- Takes the push of a hydraulic bottle jack into the bottom of a sliding steel tube, to raise a machine's arm.
- The tube has a 128 mm bore, and its lower end is 193 mm above the floor.
- The jack's head is 26 mm across, central, and stands 201 mm above the floor when retracted. It only rests against this piece.
- Load: normally about 1.5 kN of weight. If someone pumps with the column's clamps still tight, the jack's full 2 t, or 19.6 kN.
- Used a few times in the machine's life; dry, inside the column.
- Yearly need: 200.

The forgotten clamp is the case to design for, not the weight. A plain disc across the tube is the simplest form. Treated as freely supported at its rim, with 19.6 kN on a 26 mm circle in the middle, a 10 mm disc sees about 287 N/mm². S235 would yield, and so would S355 at 8 mm, where the stress is 450 N/mm². So it is S355, 10 mm thick.

The diameter is 127.6 mm, which drops into the 128 mm bore with 0.2 mm all round and is then welded. Its underside sits at 201 mm, where the jack's head begins. That is 8 mm inside the tube's end, and the step leaves a corner for the weld from below. It has no hole or pocket, since the head needs only a flat face. One round laser cut makes it.

CAD program (CadQuery, mm):

```python
"""Column foot."""

import cadquery as cq

BASE_T = 20
INNER_TUBE = 140
INNER_WALL = 6
FOOT_T = 10
JACK_H = 181

INNER_BORE = INNER_TUBE - 2 * INNER_WALL

foot = (
    cq.Workplane("XY")
    .workplane(offset=BASE_T + JACK_H)
    .circle((INNER_BORE - 0.4) / 2)
    .extrude(FOOT_T)
)

result = foot
```
